Every lathe we ship, 60 a year, must carry its maker, type, serial number, year, voltage, power and mass where an inspector can read them for the machine's whole life. The place is the painted front skirt, a flat steel sheet, at the right: there is a height of 185 mm between the skirt's lower edge and an opening for gauges, and a cable duct limits the right side. Coolant splashes it, and it gets wiped with oily rags and brushed by shoes. The skirt should not be pierced. Nothing may stand out far enough to catch a trouser leg.

Seven lines of data have to stay legible near the floor, so I want area more than thickness. The plate is 126 x 102 mm, which gives each line some 14 mm of height and still leaves room above and below it on the skirt.

Aluminium 5052 stands coolant without paint and takes engraving well, so the serial number can be cut for each machine. At 1 mm thick it lies flat and hardly stands out from the sheet. The corners are rounded to 4 mm so that they neither scratch a hand nor lift when they are wiped.

It has no holes: it is glued over its whole back, which keeps the skirt tight. A laser cuts the blanks from sheet, many at a time; a punching tool would never pay for sixty.

The part in build123d (millimetres):

```python
"""Rating plate, drawn where it sits on the machine: x from the machine's middle, z up from the floor.

The skirt's front face is y = 65 and its lower edge z = 50; the gauge opening begins at z = 235, the cable duct at x = 1340.
"""

import math
from build123d import *

SKIRT_Y = 65


def outline(points):
    """A face through corners (u, v), or (u, v, radius) where they are rounded."""
    corners, turns = [Vector(*p[:2]) for p in points], []
    for k, (p, given) in enumerate(zip(corners, points)):
        a, b = (corners[k - 1] - p).normalized(), (corners[(k + 1) % len(corners)] - p).normalized()
        r, half = given[2] if len(given) > 2 else 0, math.radians(a.get_angle(b)) / 2
        turns.append((p + a * (r / math.tan(half)), p + (a + b).normalized() * (r / math.sin(half) - r), p + b * (r / math.tan(half))) if r > 0 else (p, None, p))
    edges = []
    for (a, middle, b), (following, _, _) in zip(turns, turns[1:] + turns[:1]):
        if middle is not None:
            edges.append(Edge.make_three_point_arc(a, middle, b))
        if (following - b).length > 1e-6:
            edges.append(Edge.make_line(b, following))
    return Face(Wire(edges))


def rectangle(u, v, r=0):
    return [(u[0], v[0], r), (u[1], v[0], r), (u[1], v[1], r), (u[0], v[1], r)]


def prism(plane, points, span, mode=Mode.ADD):
    extrude(plane.offset(min(span)) * outline(points), abs(span[1] - span[0]), dir=plane.z_dir, mode=mode)


def front_view(points, y, mode=Mode.ADD):
    prism(Plane.XZ, points, (-y[0], -y[1]), mode)


with BuildPart() as plate:
    front_view(rectangle((1208, 1334), (90, 192), 4), (SKIRT_Y - 1, SKIRT_Y))

result = plate.part
```
